A robot's elbow must stop softly at both ends of its travel. A post with a rubber buffer stands on the upper arm; this piece turns with the forearm and meets it.

Datum: the elbow axis, with 0° along the forearm, anticlockwise when looking from the hub towards this piece.

- It bolts to a hub with a 28.55 mm pilot, 6.35 mm high, and six M5 threads on a 47.6 mm circle, the first at 0°. The threads are 6.35 mm deep.
- The buffer is 30 mm across, 75 mm from the axis. Seen from the forearm it stands at 296° when the arm is folded and moves down to 162° when it is open. It must touch at both places and nowhere between.
- Along the axis the buffer covers from 1.3 mm behind the hub's face to 11.6 mm in front.
- The motor can push with 80 N·m. Allow double for arriving at speed.
- One a year.

One flat plate with two arms does both stops, so a single post is enough. The arms stand just outside the buffer's path, at 162° and 296°, and the 134° between them stays open.

Each arm's inner face is straight and 15 mm off the line to the buffer's centre, so it meets the 30 mm rubber squarely. I use 9.53 mm 6061 plate. It lies wholly within the buffer's length, and a thinner edge would cut into the rubber.

Twice 80 N·m at 75 mm is 2.13 kN. At the arm's root, 29 mm inward, the arm is about 16 mm wide: 2,130 × 29 / (9.53 × 16.2² / 6) = 148 MPa, against 240. An 8 mm radius leads that face into the hub, which is 68 mm across.

The outline is laser-cut. The 28.6 mm bore is milled, as it centres on the pilot, and so are the six 5.5 mm holes. Then it is tumbled and anodised.

The part in CadQuery (millimetres):

```python
"""Elbow lever. The origin is on the elbow axis and X runs along the forearm; the top face, z = 9.53, lies against the hub. Turned over, it still bolts on, but both arms then stand at least 22° from their places."""

import math
import cadquery as cq

CLEAR = {3: 3.4, 4: 4.5, 5: 5.5, 6: 6.6, 8: 8.5, 10: 10.5}
HUB_CIRCLE = 47.6
HUB_BORE = 28.6
UPPER_ANGLE = 225.5
FORE_ANGLE = 109.5
ELBOW_RANGE = [0, 134]
LEVER_T, LEVER_HUB, LEVER_TIP, ELBOW_POST_R = 9.53, 34, 7, 75
BUFFER_D = 30


def polar(r, angle, start=(0, 0)):
    return start[0] + r * math.cos(math.radians(angle)), start[1] + r * math.sin(math.radians(angle))


def heading(a, b):
    return math.degrees(math.atan2(b[1] - a[1], b[0] - a[0]))


def outline(circles):
    """The outline that runs anticlockwise round circles (x, y, radius); a negative radius is a hollow."""
    normals = [heading(a, b) - math.degrees(math.acos((a[2] - b[2]) / math.dist(a[:2], b[:2]))) for a, b in zip(circles, circles[1:] + circles[:1])]
    runs = []
    for (x, y, r), come, go in zip(circles, normals[-1:] + normals[:-1], normals):
        sweep = (go - come) % 360 if r > 0 else -((come - go) % 360)
        runs.append([polar(r, come + sweep * k / 2, (x, y)) for k in range(3)])

    start, middle, end = runs[0]
    profile = cq.Workplane("XY").moveTo(*start).threePointArc(middle, end)
    for start, middle, end in runs[1:]:
        profile = profile.lineTo(*start).threePointArc(middle, end)
    return profile.close()


def stop_lever(reach, angle, turns):
    """A post stands at this reach and angle while the joint is at 0; the lever's two faces meet its buffer at the ends of the joint's range."""
    def arm(end, side):
        at = lambda along, across: polar(across, angle - end + 90 * side, polar(along, angle - end))
        return [(*at(reach + 5, BUFFER_D / 2 + LEVER_TIP), LEVER_TIP), (*at(LEVER_HUB + 12, BUFFER_D / 2 - 8), -8)]

    hub = (0, 0, LEVER_HUB)
    return outline([hub, *arm(turns[1], -1), hub, *arm(turns[0], 1)[::-1]]).extrude(LEVER_T)


result = (
    stop_lever(ELBOW_POST_R, UPPER_ANGLE + 180 - FORE_ANGLE, ELBOW_RANGE)
    .faces(">Z").workplane(origin=(0, 0, 0))
    .hole(HUB_BORE)
    .faces(">Z").workplane(origin=(0, 0, 0))
    .polarArray(HUB_CIRCLE / 2, 0, 360, 6)
    .hole(CLEAR[5])
)
```
